A robot's display hangs between a front frame and a mast. One part must join all three.
- Datum: the display's middle, on the plane of its rear bosses; x across, y up, z forward.
- Display: 420 × 725 mm, 6.4 kg, M4 bosses at x ±195, y 0 and ±245. It must be centred at assembly. Rear plugs at (±110, 110), (110, 70) and (0, 250). A flat cable passes over its top edge.
- Frame: its back is at z 36, with M4 studs at x ±47 and ±125, y ±379.5.
- Mast: M5 screws from behind at x ±197, y −296 and 293.
- Camera bracket: M4 screws from behind at (±20, −345).
- Two stair sensors: M3, 38 mm apart, seats at about (±74, −407, 19). They look 60 degrees down from the z axis, turned 12 degrees outward.
- 300 a year.

The interfaces lie on two planes 36 mm apart, which suits one folded sheet: 2 mm aluminium, laser-cut and bent.

A back plate as wide as the display lies on its six bosses. The holes there are 5.5 mm for M4, so the picture can be centred before tightening. At top and bottom the sheet folds forward past the display and then outward, into 20 mm flanges that meet the frame and its eight studs. The end walls clear the display by 4 mm, which leaves a way for the flat cable.

Two windows of 320 × 240 mm together save about 0.8 kg, and the upper one leaves every plug within reach. Clinch nuts for the mast and bracket screws sit in the back plate, so both are fastened from behind.

Two tabs on the lower flange are bent 60 degrees and turned 12 degrees. They set the stair sensors' aim without separate brackets.

CAD program (CadQuery, mm):

```python
"""Display cradle. It lies on the display's back, with a flange at each end for the frame's studs.

The axes run as in the brief, but z = 0 is the front of the cover glass: the brief's datum lies at (0, 531, -42) here.
"""

import math
import cadquery as cq

SHIELD_T = 3
TAPE_T = 1
FRAME_W = -SHIELD_T - TAPE_T  # front of the frame, behind the cover glass and its tape
FRAME_T = 2
FLAT_W = FRAME_W - FRAME_T  # the frame's back, which the flanges meet
SCREEN_V = 531  # middle of the screen
LCD = (408, 713, 1.5)  # its glass
PANEL = (420, 725, 25)  # its chassis
AIR_GAP = 5  # between the cover glass and the LCD, which touches nothing but its own chassis
PANEL_W = -SHIELD_T - AIR_GAP - LCD[2]  # the chassis' front
PANEL_BOSS = (12, 7.5)  # on its back, for M4: diameter and height
PANEL_SCREWS = [(x, v) for x in (-195, 195) for v in (-245, 0, 245)]
STAIR_EARS = (46, 2, 38)  # length, thickness, between its two M3
STAIR_TAB = (48, 20, 31)  # on the cradle's lower flange: width, length before and after its bend
STAIR_TAB_AT = (72, 134)  # its bend
STAIR_AIM = (12, 60)  # the tab's slant and its bend
STAIR_SEAT = 19  # from the bend to the sensor's middle
SHEET_T = 2
BEND_R = 2
RAIL_V = (235, 824)  # the mast's two rails, behind the cradle
RAIL_SCREW_X = 197  # where a key reaches from behind
CRADLE_W = PANEL_W - PANEL[2] - PANEL_BOSS[1] - SHEET_T  # its back
CRADLE_END = PANEL[1] / 2 + 5  # its end walls, from the screen's middle
CRADLE_FLANGE = (280, 20)
CRADLE_WINDOW = (320, 240, 30)
CRADLE_WINDOWS_V = (SCREEN_V - 135, SCREEN_V + 145)
CAMERA_BRACKET_SCREWS = [(-20, 186), (20, 186)]
CRADLE_STUDS = [(x, SCREEN_V + s * (CRADLE_END + 12)) for x in (-125, -47, 47, 125) for s in (-1, 1)]
CLEAR = {3: 3.4, 4: 4.5, 5: 5.5, 6: 6.6, 8: 9}  # ISO 273, medium
CLINCH = {3: (4.2, 6.3, 1.5), 4: (5.4, 7.9, 2), 5: (6.4, 8.7, 2)}  # hole, body, height
SIDES = (-1, 1)


def stair_tabs():
    """At each tab's bend, in the middle of the sheet; it hangs toward -y."""
    return [cq.Location((s * STAIR_TAB_AT[0], STAIR_TAB_AT[1], FLAT_W - SHEET_T / 2), (0, 0, s * STAIR_AIM[0])) for s in SIDES]


def stair_seats():
    """On each tab's face, with z along the sensor's beam."""
    return [at * cq.Location((0, 0, 0), (STAIR_AIM[1], 0, 0)) * cq.Location((0, -STAIR_SEAT, SHEET_T / 2)) for at in stair_tabs()]


def stair_screws():
    return [at * cq.Location((s * STAIR_EARS[2] / 2, 0, 0)) for at in stair_seats() for s in SIDES]


def bent(*points):
    """The section of a bent sheet, from the corners of its middle line."""
    corners = [cq.Vector(*p) for p in points]
    ways = [(b - a).normalized() for a, b in zip(corners, corners[1:])]
    sideways = [cq.Vector(-way.y, way.x) * (SHEET_T / 2) for way in ways]
    shifts = [sideways[0], *((a + b) * (1 / (1 + a.normalized().dot(b.normalized()))) for a, b in zip(sideways, sideways[1:])), sideways[-1]]
    outline = [p - s for p, s in zip(corners, shifts)] + [p + s for p, s in zip(corners[::-1], shifts[::-1])]
    section = cq.Sketch().polygon([(p.x, p.y) for p in outline + outline[:1]])
    for corner, shift, before, after in zip(corners[1:], shifts[1:], ways, ways[1:]):
        inward = shift * math.copysign(1, before.cross(after).z)
        for vertex, radius in ((corner + inward, BEND_R), (corner - inward, BEND_R + SHEET_T)):
            section = section.reset().vertices(cq.selectors.NearestToPointSelector(vertex.toTuple())).fillet(radius)
    return section.reset()


def cradle_screws():
    return [(s * RAIL_SCREW_X, v) for s in SIDES for v in RAIL_V]


def display_screws():
    return [(x, SCREEN_V + v) for x, v in PANEL_SCREWS]


back, front = CRADLE_W + SHEET_T / 2, FLAT_W - SHEET_T / 2
low, high, flange = SCREEN_V - CRADLE_END, SCREEN_V + CRADLE_END, CRADLE_FLANGE[1]
width, root, length = STAIR_TAB
bend = math.radians(STAIR_AIM[1])
tab = (
    cq.Workplane("YZ")
    .placeSketch(bent((root, 0), (0, 0), (-length * math.cos(bend), -length * math.sin(bend))))
    .extrude(width / 2, both=True)
)
strip = (
    cq.Workplane("YZ")
    .placeSketch(bent((low - flange, front), (low, front), (low, back), (high, back), (high, front), (high + flange, front)))
    .extrude(CRADLE_FLANGE[0] / 2, both=True)
)
cradle = (
    cq.Workplane("XY", origin=(0, SCREEN_V, CRADLE_W))
    .rect(PANEL[0], 2 * (CRADLE_END - 8))
    .extrude(SHEET_T)
    .edges("|Z")
    .fillet(10)
    .union(strip)
)
for at in stair_tabs():
    cradle = cradle.union(cq.Workplane(obj=tab.val().moved(at)))

window = cq.Workplane("XY").rect(*CRADLE_WINDOW[:2]).extrude(CRADLE_W).edges("|Z").fillet(CRADLE_WINDOW[2])
for v in CRADLE_WINDOWS_V:
    cradle = cradle.cut(window.translate((0, v, 0)))
for points, d in ((cradle_screws(), CLINCH[5][0]), (CAMERA_BRACKET_SCREWS, CLINCH[4][0]), (CRADLE_STUDS, CLEAR[4]),
                  (display_screws(), CLEAR[5])):  # the last M4, with room to centre the screen
    cradle = cradle.cut(cq.Workplane("XY").pushPoints(points).circle(d / 2).extrude(CRADLE_W))

stair_hole = cq.Workplane("XY").circle(CLINCH[3][0] / 2).extrude(-(SHEET_T + 1))
for at in stair_screws():
    cradle = cradle.cut(cq.Workplane(obj=stair_hole.val().moved(at)))

result = cradle
```
